Hold the left edge of a video transmitter in a quadcopter's tail; a second holder takes the right edge. Datum: flight-stack centre, left (seen from the nose) is -x, tail +y, z from the floor's underside.

- Transmitter: 37.8 mm wide about x 0, y 38.6 to 82.6, z 4.6 to 19, 37.5 g. Its front corner is stepped back to y 41.2. It gives off 9 W. Keep free the port on its side (y 66 to 79, z 10 to 17), the ribs underneath within x ±11, and the rear sockets within x ±12.
- Knurled 6 mm standoffs, chamfered 0.5 mm at the foot: (-12.7, 35.6) standing at z 9, and (-10.7, 94.1) standing at z 2.
- Floor at z 2. Below z 9, stay behind y 39, where an arm slides out.
- A propeller sweeps 63.5 mm round (-88.8, 95.9).

Flight pulls with 2.9 N on the pair; crashes are frequent and should not reach the case. Make 2,000 a year.

Crashes should end in something soft, so the holder is moulded in TPU, with pins in the tool for its two eyes.

It is a channel round the transmitter's edge, drawn 0.2 mm tight on every face so that the case cannot rattle. The outer wall is 1.7 mm thick and stands at x -20.4, which keeps the holder 4.9 mm from the propeller's sweep. Lips above and below reach in to x -14.3, far enough to hold the case, while ribs and rear sockets stay open. Their edges are chamfered 0.4 mm to ride onto it. A window from y 45 to 79.2 frees the port and lets heat out.

The eyes are bored 5.8 mm for the 6 mm knurls. Each ends in a 5.3 mm lip, which the standoff's chamfer traps against the plate, so the holder cannot climb. The front eye starts at z 9 and leaves the arm's way free. The thick rear eye is cored from inside.

CAD program (build123d, mm):

```python
"""Bracket left."""

import math
from build123d import *

PLATE_T = 2
ARM_T = 5
UPPER_Z = PLATE_T + ARM_T
BAY_Z = UPPER_Z + PLATE_T
LEAD_IN = 0.4
STRETCH = 0.2  # soft TPU is drawn this much tighter than what it grips
NOSE_POST = (12.7, -81.3)
REAR_POST = (NOSE_POST[0], 35.6)
TAIL_POST = (10.7, 94.1)
POST_D = 6
POST_CHAMFER = 0.5
EYE_D = POST_D - STRETCH  # the knurl's crests, 6.1 across, sink into a TPU eye; about 25 N pushes a post home
EYE_LIP_D = 5.3  # each eye ends in a lip that is caught between the post's chamfer and the plate
TX_L, TX_W, TX_H = 44, 37.8, 14.4
TX_Y, TX_Z = 38.6, 4.6
TX_STEP = 2.6
BRACKET_X, BRACKET_LIP_X, BRACKET_TOP = 20.4, 14.3, 21.5
BRACKET_Y = (40, 84)
BRACKET_WINDOW = ((45, 79.2), (7.5, 18))
FRONT_EYE = [(8, 31.5), (11.5, 29), (15, 29), (BRACKET_X, 33.8), (BRACKET_X, 44), (8, 44)]
REAR_EYE = [(BRACKET_X, 79), (BRACKET_X, 93.8), (11.8, 99.2), (8.5, 99.2), (6, 96.5), (6, 91.5), (BRACKET_LIP_X, 79)]
FRONT_EYE_H, REAR_EYE_H = 7.5, 6.5
BRACKET_EYES = (((*REAR_POST, BAY_Z), FRONT_EYE_H), ((*TAIL_POST, PLATE_T), REAR_EYE_H))  # foot and height
EYE_GROOVES = ((38.5, 13.5, 6), (87, 6.2, 8.5))  # y, z and length
CORING_AT, CORING, CORING_X = (86.8, 5.2), (4.4, 2.4, 0.8), 17  # takes the lump out of the rear eye, from inside
VENT_AT, VENT_D = (16.8, 44.5), 2


def symmetric(half):
    """The corners of a whole outline from those of its +x half."""
    return half + [(-x, y, r) for x, y, r in reversed(half) if x]


def rounded_edges(corners, closed=True):
    """Lines and tangent arcs through corners (x, y, radius)."""
    edges, turns = [], []
    for i, (x, y, r) in enumerate(corners):
        here = Vector(x, y)
        if not r:
            turns.append((here, here, here))
            continue
        back, ahead = ((Vector(*c[:2]) - here).normalized() for c in (corners[i - 1], corners[(i + 1) % len(corners)]))
        half = math.acos(back.dot(ahead)) / 2
        reach = r / math.tan(half)
        turns.append((here + back * reach, here + (back + ahead).normalized() * (r / math.sin(half) - r), here + ahead * reach))
    for i, (start, middle, end) in enumerate(turns):
        if (end - start).length > 1e-6:
            edges.append(Edge.make_three_point_arc(start, middle, end))
        following = turns[(i + 1) % len(turns)][0]
        if (closed or i < len(turns) - 1) and (following - end).length > 1e-6:
            edges.append(Edge.make_line(end, following))
    return edges


def profile(corners):
    """A face inside corners (x, y, radius)."""
    face = Face(Wire(rounded_edges(corners)))
    return face if face.normal_at().Z > 0 else -face


def eye_bore(height):
    """The room for a standoff in a soft eye: the lip at z = 0, a lead-in at the far end."""
    r, lip = EYE_D / 2, EYE_LIP_D / 2
    with BuildPart() as bore:
        with BuildSketch(Plane.XZ):
            Polygon((0, 0), (lip, 0), (lip, POST_CHAMFER - r + lip), (r, POST_CHAMFER), (r, height - LEAD_IN), (r + LEAD_IN, height), (0, height), align=None)
        revolve(axis=Axis.Z)
    return bore.part


def transmitter_outline(grip=0):
    half, front, back = TX_W / 2 - grip, grip, TX_L - grip
    return profile(symmetric([(9.5, front, 3), (12.5, front + TX_STEP, 2), (half, front + TX_STEP, 3), (half, back, 4.5)]))


def bracket_hollow():
    """The pocket, tight on every face of the transmitter, the window to its ports and the coring of the rear eye."""
    (front, back), (sill, lintel) = BRACKET_WINDOW
    with BuildPart() as hollow:
        with BuildSketch(Plane.XY.offset(TX_Z + STRETCH)):
            with Locations((0, TX_Y)):
                add(transmitter_outline(STRETCH))
        extrude(amount=TX_H - 2 * STRETCH)
        with BuildSketch(Plane.YZ):
            with Locations(((front + back) / 2, (sill + lintel) / 2)):
                Rectangle(back - front, lintel - sill)
        extrude(amount=BRACKET_X)
        with BuildSketch(Plane.YZ):
            with Locations(CORING_AT):
                RectangleRounded(*CORING)
        extrude(amount=CORING_X)
    return hollow.part


def make_bracket_right():
    """Half of the transmitter's soft cradle: a windowed channel with an eye for a standoff at each end."""
    front, back = BRACKET_Y
    lip, wall = BRACKET_LIP_X, BRACKET_X
    with BuildPart() as bracket:
        with BuildSketch(Plane.XY.offset(PLATE_T)):
            Polygon((lip, front), (wall - 2, front), (wall, front + 2), (wall, back - 3), (wall - 3, back), (lip, back), align=None)
        extrude(amount=BRACKET_TOP - PLATE_T)
        with BuildSketch(Plane.XY.offset(BAY_Z)):
            Polygon(*FRONT_EYE, align=None)
        extrude(amount=FRONT_EYE_H)
        with BuildSketch(Plane.XY.offset(PLATE_T)):
            Polygon(*REAR_EYE, align=None)
        extrude(amount=REAR_EYE_H)
        with BuildSketch(Plane.XZ):
            for height, size in ((BRACKET_TOP, 1), (PLATE_T, 2)):
                with Locations((wall, height)):
                    RegularPolygon(size, 4)
        extrude(amount=-2 * back, mode=Mode.SUBTRACT)  # long edges chamfered
        add(bracket_hollow(), mode=Mode.SUBTRACT)
        chamfer(bracket.edges().filter_by(Axis.Y).filter_by_position(Axis.X, lip - 0.1, lip + 0.1).filter_by_position(Axis.Z, TX_Z, TX_Z + TX_H)
                .sort_by(SortBy.LENGTH)[-2:], LEAD_IN)  # the lips ride onto the case
        with BuildSketch(Plane.YZ.offset(wall)):
            for y, z, length in EYE_GROOVES:
                with Locations((y, z)):
                    Rectangle(length, 1.2)
        extrude(amount=-1, mode=Mode.SUBTRACT)
        for foot, height in BRACKET_EYES:
            with Locations(foot):
                add(eye_bore(height), mode=Mode.SUBTRACT)
        with Locations((*VENT_AT, BRACKET_TOP)):
            Hole(VENT_D / 2, depth=BRACKET_TOP - TX_Z - TX_H + 1)
    return bracket.part


result = mirror(make_bracket_right(), Plane.YZ)
```
